- Seals the underside of a drone's motor pod, where a cover closes the room that holds the speed controller.
- Datum: the rotor axis. The pod's rim is a ring from 82.3 to 89.2 mm in diameter; the cover is 89 mm across.
- Four M3 screws at 45°, 135°, 225° and 315°, 39 mm from the axis. Each runs into a 7 mm boss, flush with the rim, that stands into the room.
- The controller is mounted on the cover and reaches up through the seal; its base is 66 mm across.
- Rain and spray outside, heat from the controller inside, vibration from the motor.
- The cover comes off for service. Needed: 1,800 a year.

The rim is only about 3.4 mm wide, yet the four screw bosses reach further in. A plain ring wide enough for them would leave most of its width unsqueezed between the screws. The opening is therefore a 70 mm square with 21 mm corner radii, turned so that its flats face the screws. There the rubber is 9.5 mm wide and covers the whole boss; between the screws it narrows to 3.7 mm, about the width of the rim. The flats lie 35 mm from the axis, 2 mm clear of the controller's base.

EPDM stands weather and warmth, and it lets go cleanly when the cover is removed. It is 1 mm thick, and the screws squeeze it by about 0.15 mm. Clearance holes of 3.4 mm leave 2.3 mm of rubber on their inner side. The flat outline needs only a steel-rule die.

The part in build123d (millimetres):

```python
"""Pod gasket."""

import math
from build123d import *

CLEAR = {2.5: 2.9, 3: 3.4, 4: 4.5, 5: 5.5}  # ISO 273 clearance holes
COVER_D = 89
COVER_SCREW_R = 39
GASKET_T = 1
GASKET_OPENING = 70
GASKET_R = 21


def polar(r, angle, side=0):
    """The point r along a ray at that angle, and side to the left of it."""
    c, s = math.cos(math.radians(angle)), math.sin(math.radians(angle))
    return (r * c - side * s, r * s + side * c)


def ring_of(r, count, start=0):
    return [polar(r, start + 360 * k / count) for k in range(count)]


COVER_SCREWS = ring_of(COVER_SCREW_R, 4, 45)

with BuildPart() as gasket:
    with BuildSketch():
        Circle(COVER_D / 2)
        RectangleRounded(GASKET_OPENING, GASKET_OPENING, GASKET_R, rotation=45, mode=Mode.SUBTRACT)
        with Locations(*COVER_SCREWS):
            Circle(CLEAR[3] / 2, mode=Mode.SUBTRACT)
    extrude(amount=GASKET_T)

result = gasket.part
```
